- Front cover for the rails and belt in a robot's beam. A carriage reaches round it and runs the beam's length.
- Datum: beam middle; x along, y up, z forward from the carriage plate's face.
- End blocks: seats at z = 1, from x = 234 to 257 on both sides, y = ±50, with M3 threads at x = ±241.5, y = ±25. Their outer ends should be covered too.
- Carriage: its plate passes behind at z = 0, its cheeks pass above and below from y = ±48, and the head passes in front at z = 16.
- It must keep drips off the rails and stay clear of the carriage; nobody should lean on it.
- Number needed: 300 a year.

The carriage wraps round this strip, so it can only be held at its ends. A flat strip of 5052-H32, laser-cut, is enough and needs no bend.

It is 514 mm long, to the outer ends of both blocks, and 86 mm wide, which leaves 5 mm to each cheek. Thickness decides how well it keeps its 1 mm gap to the carriage. At 3 mm it has 86 x 3³ / 12 = 194 mm⁴. Counted as resting freely over 468 mm, it moves 0.8 mm under 5 N. The screwed ends stiffen it, but a firm push in the middle can still make it touch the carriage. I accept that for a plain strip.

In front, 12 mm remain to the head. Four M3 screws hold the strip at its ends, beyond the head's travel. The corners are rounded by 2 mm.

CAD program (build123d, mm):

```python
"""X cover. z = 0 is the strip's back, which lies at z = 1 from the carriage plate's face."""

from build123d import *

PX = (1, 0, 0)
PZ = (0, 0, 1)
SIDES = (1, -1)
CUT = Mode.SUBTRACT
LOW = (Align.CENTER, Align.CENTER, Align.MIN)
CLEAR = {3: 3.4, 4: 4.5, 5: 5.5, 6: 6.6, 8: 9}
BASE_HALF = 225
COLUMN_T = 32
COLUMN_OUT = BASE_HALF + COLUMN_T
STRIP_SHEET = 3
X_STRIP_W, X_STRIP_SCREW = 86, (241.5, 25)


def facing(point, way):
    """A place at point whose z points along way, and whose y points up where it can."""
    across = Vector(PZ).cross(Vector(way))
    return Plane(tuple(point), x_dir=across if across.length > 0.1 else PX, z_dir=tuple(way)).location


def boss(points, way, d, length, mode=Mode.ADD):
    with Locations(*[facing(p, way) for p in points]):
        Cylinder(d / 2, length, align=LOW, mode=mode)


def drill(points, way, d, depth):
    boss(points, way, d, depth, CUT)


def square(x, y, dx, dy=None):
    """Four points about x, y."""
    return [(x + i * dx / 2, y + j * (dy or dx) / 2) for i in SIDES for j in SIDES]


def at_z(points, z):
    return [(x, y, z) for x, y in points]


with BuildPart() as strip:
    with BuildSketch():
        RectangleRounded(2 * COLUMN_OUT, X_STRIP_W, 2)
    extrude(amount=STRIP_SHEET)
    drill(at_z(square(0, 0, 2 * X_STRIP_SCREW[0], 2 * X_STRIP_SCREW[1]), 0), PZ, CLEAR[3], STRIP_SHEET)

result = strip.part
```
